We need an air bearing pad for the vertical ram of a measuring machine. It floats on one flat face of the ram, 80 mm wide, on a film of about 0.01 mm, and carries up to 400 N. Air comes at 5.5 bar through a 4 mm hose with an M5 fitting, which must leave along the ram.

Taking the ram's face as datum: a ball of 6 mm diameter presses on the pad with its centre 14 mm out, and the pad must swivel on it. The inner wall of the guide is 17 mm out. Two shoulder screws with M3 ends come through that wall and keep the pad from falling when the ram is absent. They stand 17 mm either side of the ball, on a line at 45 degrees to the hose.

Jets are bought: M3 inserts, 3.5 long, with a 0.25 mm hole. The film must not hammer. We use 420 pads a year.

The load sets the diameter. A 50 mm disc has 1963 mm² of face, and at 5.5 bar that is 1080 N, so 400 N uses 37 percent and leaves a stiff film.

It is turned from 6061 bar, drilled, hard anodised, then lapped with its jets in place so that they end flush. A ring of radius 14, 0.2 wide and 0.01 deep, is scribed last through both jets. It holds about 1 percent of the film's volume, too little to feed a hammering film.

Two jets lie opposite each other, so a single 4.2 mm drilling from the M5 port feeds both and needs no plug. A flat 1.5 deep gives the fitting a square seat.

A 90 degree cone in the back centres the ball level with that back, 14 mm from the face. Cone and drilling leave only 0.7 mm between them, so the pad cannot be thinner. It stays 3 mm clear of the wall and can tilt.

The part in CadQuery (millimetres):

```python
"""Ram pad."""

import math
import cadquery as cq

d, t, ball, gallery, ring, jets, keepers = 50, 14, 3, 7, 14, 2, 17
PAD_FLAT = 1.5
RING_W = 0.2
RING_DEEP = 0.01
KEEPER_THREAD = (3, 4)
COARSE = {3: 0.5, 5: 0.8}

# The 90 degree cone that centres the ball at the height of the pad's back.
ball_seat = ball / math.sin(math.radians(45))

pad_profile = [
    (0, 0),
    (d / 2 - 0.5, 0),
    (d / 2, 0.5),
    (d / 2, t - 1),
    (d / 2 - 1, t),
    (ball_seat, t),
    (0, t - ball_seat),
]
part = cq.Workplane("XZ").polyline(pad_profile).close().revolve(360, (0, 0), (0, 1))

# the scribed ring
part = part.cut(
    cq.Workplane("XY").circle(ring + RING_W / 2).circle(ring - RING_W / 2).extrude(RING_DEEP)
)

part = part.cut(
    cq.Workplane("XY", origin=(d / 2 - PAD_FLAT, -d, 0)).box(d, 2 * d, t, centered=False)
)

pad_port = cq.Workplane("YZ", origin=(d / 2 - PAD_FLAT, 0, gallery))
part = (
    part.copyWorkplane(pad_port)
    .pushPoints([(0, 0)])
    .hole(5 - COARSE[5], d / 2 - PAD_FLAT + ring + 2)
    .pushPoints([(0, 0)])
    .hole(5, 7)
)

pad_orifices = cq.Workplane(cq.Plane(origin=(0, 0, 0), xDir=(1, 0, 0), normal=(0, 0, -1)))
part = (
    part.copyWorkplane(pad_orifices)
    .polarArray(ring, 0, 360, jets)
    .hole(2.5, gallery + 1)
    .polarArray(ring, 0, 360, jets)
    .hole(3, 4.5)
)

# Where two shoulder screws stand on the pad's back. They hang loose in its mount,
# and keep it on its ball while no track does.
pad_keepers = cq.Workplane("XY", origin=(0, 0, t))
keeper_d = KEEPER_THREAD[0]
part = (
    part.copyWorkplane(pad_keepers)
    .polarArray(keepers, 45, 360, 2)
    .hole(keeper_d - COARSE[keeper_d], 5 + 3 * COARSE[keeper_d])
    .polarArray(keepers, 45, 360, 2)
    .hole(keeper_d, 5)
)

result = part
```
